- Joins a moving suction outlet to a removable dust bin above it, in a floor robot.
- Datum: centre of the opening in the fixed panel between them, z = 0 on the panel's top.
- Panel: 2.5 mm thick; opening 85.4 x 18.4 mm, corner radius 5.9.
- Outlet below: bore about 80.3 x 13.3 mm, rim at z -7.5. It tilts up by 5.7 degrees about an axis 36.5 mm behind and 27.5 mm below the datum, so its rim rises about 3 to 4 mm and moves about 2 mm back. The top 1.1 mm of its mouth flares by 1 mm on each side.
- Under the outlet: a bristled roller, 38 mm in diameter, spins and rises with it. At rest its axis is 13.5 mm ahead of and 31.5 mm below the datum.
- Bin above: flat underside at z 1.2, with a 78 x 11 mm inlet. The owner lifts it off and sets it down from above.
- Up to 2,300 Pa of suction inside; dust, grit and hair pass through.
- 300,000 a year.

One end of this joint rises and tilts, and the other is opened by the owner, so each end gets its own kind of seal.

- **Below:** a straight sleeve, 80 x 13 mm, reaches 3 mm into the outlet and is glued there, so it rises with the outlet and stays about 3 mm clear of the roller. It has about 0.15 mm of room on each side for the glue, and the outlet's flared mouth takes up what is squeezed out.
- **Between:** a plain slope, 0.4 mm thick and about 6 mm long, leads from the outlet's rim to a ring of 85.3 x 18.3 mm, which fits the panel's opening, where it is glued.
- **Above:** a lip flares outward and ends at z 1.5. The bin at z 1.2 presses it down by 0.3 mm, so the bin's own weight closes the joint and nothing has to be fastened.

**The lower end is glued because a sliding sleeve fails.** If the outlet only slid up along the sleeve, the sleeve would reach about 7 mm into it at full tilt, with its front edge 0.8 to 1.6 mm inside the spinning roller's circle. Two steps in place of the slope would have only about 0.2 mm of free web each, and the outlet's front rim comes up to the lower one and 2 mm back, so no free wall would be left to bend. Suction would also draw a sliding sleeve's long walls inward: at 2,300 Pa and a modulus of about 4 MPa they move about 0.5 mm, more than a tightness of 0.15 mm, and the seal opens.

The tilt only slackens the slope: at full tilt its two ends are about 4.5 mm apart at the front and 2.6 mm at the back. Folding it takes roughly 5 N at that modulus, half of what a wall of 0.5 mm would take, and this force presses the outlet down. Suction bows the slope inward by about 0.3 mm at rest and, as it is slack then, by about 2 mm at full tilt, but opens nothing, as both its ends are glued.

The part goes in from above, with the bin off, once the outlet is in place. Many grades of TPE take glue only over a primer, so the grade and the glue are chosen together. Whoever takes the outlet out later has to cut this part away and glue in a new one.

The walls of the sleeve and the ring are 1 mm thick, and the slope and the lip are thinner. TPE is soft enough to follow and can be injection moulded in a plain two-plate mould, since the part widens one way only. The bore is 78 x 11 mm at its narrowest, the same as the bin's inlet. Above that the slope and the lip open it to 90 x 23 mm, which leaves a recess about 9 mm high under the bin, 2.7 mm deep at the ring and up to 6 mm at the lip. Hair can gather there, and the owner has to wipe it out with the bin off.

The part in CadQuery (millimetres):

```python
"""Bellows. The brief's datum lies at (-5, -18.5, 50.5) here; the front is -y and z points up."""

import cadquery as cq

SHELL = 2.5
OUTLET, OUTLET_TOP = (-45, 35, -25, -12), 43
TUNNEL_ROOF = 48

seat = TUNNEL_ROOF + SHELL
rim, web = OUTLET_TOP - seat, 0.43  # the outlet's rim, counted from the seat, and the slope's wall measured level, which makes it 0.4 thick


def ring(by, z):
    """The outlet's rounded outline, grown by an amount, at a height from the seat."""
    x0, x1, y0, y1 = OUTLET
    return (
        cq.Sketch()
        .rect(x1 - x0 + 2 * by, y1 - y0 + 2 * by)
        .vertices()
        .fillet(3.2 + by)
        .moved(cq.Location(cq.Vector((x0 + x1) / 2, (y0 + y1) / 2, seat + z)))
    )


def sleeve(by):
    return cq.Workplane("XY").placeSketch(ring(by, rim - 3)).extrude(3)


def flare(*rings):
    """Widens from ring to ring, at heights from the seat."""
    return cq.Workplane("XY").placeSketch(*[ring(by, z) for by, z in rings]).loft(ruled=True)


result = (
    sleeve(0)  # a sleeve that is glued into the outlet below
    .union(flare((0, rim), (1.65 + web, -2)))  # a thin slope that slackens as the outlet rises
    .union(flare((2.65, -2), (2.65, 0), (5.4, 0.9), (5.4, 1.5)))  # a ring that is glued into the panel, and a soft lip, on which the bin sits
    .cut(sleeve(-1))
    .cut(flare((-1, rim - 1 + web), (-web, rim), (1.65, -2), (1.65, 0.4), (5, 1.5)))
)
```
